- Holds two small steel coupling pieces together on one axis while each turns on its own.
- Datum: the faces where the two pieces meet.
- Each piece has a 2.1 mm hole through it. A pocket in its outer face has its floor 3.55 mm from the datum. The pocket is 0.8 mm deep, 3.0 mm across at the floor and 3.3 mm at the mouth.
- The pieces may part by 0.2 mm at most, and must never bind.
- Nothing may stand out of either pocket, since a key's nose and the plugs' recesses work against those faces.
- The pieces push on each other directly. This part only stops them drifting apart, and carries no drive torque.
- It is fitted once, on the bench, and never removed. 200,000 a year.

With no torque to carry and no need to come apart, a rivet does the job. Brass C260 is ductile enough to be cold headed from wire and then rolled over at assembly.

The shank is 2 mm across, 0.05 mm a side smaller than the holes. The pocket floors are 7.1 mm apart when the pieces touch, so the rivet is set at 7.3 mm under its ends. That gives the 0.2 mm of end play that keeps both pieces free.

Both ends are 2.8 mm across and fit the 3.0 mm pocket floors. The head is 0.5 mm thick and the rolled tail 0.3 mm, so both stay below the 0.8 mm rims.

The tail is hollow, 1.4 mm across and only 0.5 mm deep. It rolls outward under a light load while the solid shank behind it doesn't swell and grip the holes. Rolling is done to a stop, because the end play depends on it.

CAD program (OpenSCAD, mm):

```openscad
// Coupling pin. A semi-tubular rivet as set: the hollow tail is rolled over to a stop, and the solid shank doesn't swell.

$fn = 96;

PLAY = 0.1;
HALF_L = 3.8;
BOSS_H = 0.55;
POCKET_H = 0.8;
SPINDLE_D = 2;
HEAD_D = 2.8;
HEAD_H = 0.5;
TAIL_H = 0.3;
HOLLOW_D = 1.4;
HOLLOW_H = 0.5;
HALF_Y = PLAY / 2 + BOSS_H + HALF_L / 2;  // from the middle of the coupling to that of each half
TAIL_Z = POCKET_H - HALF_Y - HALF_L / 2;  // the pin's tail lies on the floor of one pocket
HEAD_Z = PLAY - TAIL_Z;  // and its head stands clear of the other
eps = 0.01;

module pin() {
    translate([0, 0, TAIL_Z - eps])
        cylinder(d = SPINDLE_D, h = HEAD_Z - TAIL_Z + 2 * eps);
}

module head() {
    translate([0, 0, HEAD_Z])
        cylinder(d = HEAD_D, h = HEAD_H);
}

module tail() {
    translate([0, 0, TAIL_Z - TAIL_H])
        cylinder(d = HEAD_D, h = TAIL_H);
}

module hollow() {
    translate([0, 0, TAIL_Z - TAIL_H - eps])
        cylinder(d = HOLLOW_D, h = HOLLOW_H + eps);
}

difference() {
    union() {
        pin();
        head();
        tail();
    }
    hollow();
}
```
